A soft cover for the steel hand lever of a toggle clamp, worked every minute or so with bare hands. Datum: the lever's tip.

- The lever's end is 2.5 mm sheet, 19.5 mm wide, with a fully round tip. It is nearly flat for the first 24 mm. Its top then rises 1.5 mm by 35 mm and 5.5 mm by 46 mm, where it has become a channel 18 mm wide, open below.
- The hand presses down with up to 200 N and lifts from below to open.
- The cover must not creep off or turn.
- An upright handle passes 38 mm from the lever's centre line, and fingers need room between the two.
- Wood dust; bright colour, so that the lever is easily seen.
- 6,000 a year.

A sleeve pushed on could work loose with all the lifting, so I mould the cover straight onto the steel in red PVC. It grips the paddle all round and follows its rise into the channel, which keys it in place.

It is 48 mm long, from 2 mm beyond the tip to where the channel begins. The wall is kept fairly even so that it cools evenly: 1.5 to 2 mm over most of the steel and 2 mm at the tip. It grows to 2.5 mm over the shoulders of the rise and thins to about 1 mm at the steel's corners, which soft PVC still fills. Only at the mouth, under the channel's two edges, does it thicken to 3 mm; it cools last there and may sink a little, which does no harm on the underside. At 23.5 mm wide it leaves 26 mm for fingers beside the handle.

Top and bottom are flat in the middle and run into round sides, which are kind to the hand. Towards the mouth the underside is hollow and lines the channel instead of filling it. That saves material, and lets the mould's core reach in and shut off the open end. The fingers press on the hollow's lower edges and on the edge of the mouth when they lift, and sharp ones would dig in. So the hollow's sides run into the underside in a round of over 2 mm, and the mouth ends in a straight lip, 1 mm long, with its edges rounded to 0.5 mm.

The part in FreeCAD (millimetres):

```python
"""Grip. x runs along the lever, whose tip is at x = 78; z points up from the clamp's seat."""

import FreeCAD as App
import Part
from FreeCAD import Vector
from math import asin, atan2, cos, hypot, sin

SHEET = 2.5
GAP = 5.8  # inside the lever's channel, at its narrow end
CHANNEL_W = GAP + 2 * SHEET
LINK_PIN = (17.5, 21)
EYE_R = 6
LEVER_ROWS = [(-22, 56, CHANNEL_W, 4.5), (16, 38.5, CHANNEL_W, 4.5), (24, 34.5, 13, 6), (32, 30.5, 18, 7.5),
              (43, 26.5, 22, 7.5), (54, 25, 34, 10), (82, 25, 34, 10)]  # the crown stiffens the paddle's root
WAIST_R = 7
PADDLE_START, PADDLE_END, PADDLE_W, PADDLE_Z = 39, 78, 19.5, 22  # inside the grip
TRIM_PLAY = 0.1  # allowance on the trimmed rim
# x, top, width; then the hollow's roof, and how far from the middle its flat ends and its side meets the underside
GRIP_ROWS = [(33, 32, 21.3, 25.6, 2, 7.3), (43, 28, 23, 22.2, 3.8, 7.4), (54, 26.5, 23.5, 20.8, 7, 9)]
GRIP_END, GRIP_UNDER, GRIP_MID = 80, 20.5, 23
LIP, LIP_R = 1, 0.5  # the mouth's straight end, and the round on its edges

Y, Z = Vector(0, 1, 0), Vector(0, 0, 1)


def line(start, end):
    return Part.LineSegment(start, end).toShape()


def tangent_arc(start, heading, end):
    """Arc from start to end that sets off along the unit vector heading."""
    chord = end - start
    towards = heading * chord.Length + chord
    middle = start + towards * (chord.Length ** 2 / (2 * towards.dot(chord)))
    return Part.Arc(start, middle, end).toShape()


def loft(wires):
    return Part.makeLoft(wires, True, False, False, 8)


def lever_form(wall):
    """All that lies under the lever's outer skin, or with wall under its inner one."""
    sections = []
    for k, (x, ridge, width, shoulder) in enumerate(LEVER_ROWS):
        before, after = LEVER_ROWS[max(k - 1, 0)], LEVER_ROWS[min(k + 1, len(LEVER_ROWS) - 1)]
        top = ridge - wall * hypot(1, (after[1] - before[1]) / (after[0] - before[0]))
        side, r = width / 2 - wall, shoulder - wall
        p = [
            Vector(x, -side, 0),
            Vector(x, side, 0),
            Vector(x, side, top - r),
            Vector(x, side - r, top),
            Vector(x, r - side, top),
            Vector(x, -side, top - r),
        ]
        sections.append(Part.Wire([
            line(p[0], p[1]),
            line(p[1], p[2]),
            tangent_arc(p[2], Z, p[3]),
            line(p[3], p[4]),
            tangent_arc(p[4], -Y, p[5]),
            line(p[5], p[0]),
        ]))
    channel, flare, paddle = (loft(wires) for wires in (sections[:2], sections[1:-1], sections[-2:]))
    return channel.fuse(flare).fuse(paddle).removeSplitter()


def grip_section(x, top, width, roof, flat, foot):
    """Half of the grip's outline at x, with its hollow."""
    upper, lower = top - GRIP_MID, GRIP_MID - GRIP_UNDER
    bend = Vector(0, (foot - flat) / 2, (GRIP_UNDER - roof) / 2)  # two of these, one each way, leave no edge under the fingers
    slope = atan2(bend.z, bend.y)
    p = [
        Vector(x, width / 2 - upper, top),
        Vector(x, 0, top),
        Vector(x, 0, roof),
        Vector(x, flat, roof),
        Vector(x, flat, roof) + bend,
        Vector(x, foot, GRIP_UNDER),
        Vector(x, width / 2 - lower, GRIP_UNDER),
        Vector(x, width / 2, GRIP_MID),
    ]
    return Part.Wire([
        line(p[0], p[1]),
        line(p[1], p[2]),
        line(p[2], p[3]),
        tangent_arc(p[3], Y, p[4]),
        tangent_arc(p[4], Vector(0, cos(2 * slope), sin(2 * slope)), p[5]),
        line(p[5], p[6]),
        tangent_arc(p[6], Y, p[7]),
        tangent_arc(p[7], Z, p[0]),
    ])


def lever_skin():
    """The part of the lever that the grip takes in, trimmed TRIM_PLAY over size."""
    sky = LEVER_ROWS[0][1]
    stop = (LINK_PIN[0], LINK_PIN[1] + EYE_R + TRIM_PLAY - WAIST_R)  # centre of a hollow in the lever's lower edge, short of the grip
    hollow = WAIST_R - TRIM_PLAY
    rim = PADDLE_Z - TRIM_PLAY
    dx, dz = PADDLE_START - stop[0], rim - stop[1]
    way = atan2(dz, dx) - asin(hollow / hypot(dx, dz))
    start = (stop[0] - hollow * sin(way), stop[1] + hollow * cos(way))  # where the rim leaves the hollow
    outline = [start, (PADDLE_START, rim), (GRIP_END, rim), (GRIP_END, sky), (start[0], sky), start]
    side_view = Part.Face(Part.makePolygon([Vector(x, -PADDLE_W, z) for x, z in outline]))
    side_view = side_view.extrude(Vector(0, 2 * PADDLE_W, 0))

    r = PADDLE_W / 2 + TRIM_PLAY
    tip = PADDLE_END + TRIM_PLAY
    top_view = Part.Face(Part.Wire([
        line(Vector(0, -r, 0), Vector(tip - r, -r, 0)),
        Part.Arc(Vector(tip - r, -r, 0), Vector(tip, 0, 0), Vector(tip - r, r, 0)).toShape(),
        line(Vector(tip - r, r, 0), Vector(0, r, 0)),
        line(Vector(0, r, 0), Vector(0, -r, 0)),
    ])).extrude(Vector(0, 0, sky))
    return lever_form(0).cut(lever_form(SHEET)).common(side_view).common(top_view)


def grip_body():
    x, top, width, *hollow = GRIP_ROWS[-1]
    centre = GRIP_END - width / 2

    mouth = GRIP_ROWS[0][0] - LIP
    lip = Part.Face(grip_section(*GRIP_ROWS[0])).extrude(Vector(-LIP, 0, 0))
    lip_edges = [e for e in lip.Edges if e.BoundBox.XMax < mouth + LIP / 2 and e.BoundBox.YMax > 0.1]
    lip = lip.makeFillet(LIP_R, lip_edges)

    straight = Part.Face(grip_section(x, top, width, *hollow)).extrude(Vector(centre - x, 0, 0))
    half = loft([grip_section(*row) for row in GRIP_ROWS]).fuse(lip).fuse(straight)
    end = Part.Face(grip_section(centre, top, width, *hollow)).revolve(Vector(centre, 0, 0), -Z, 180)
    return half.fuse(half.mirror(Vector(0, 0, 0), Y)).fuse(end).removeSplitter()


result = grip_body().cut(lever_skin())
Part.show(result)
```
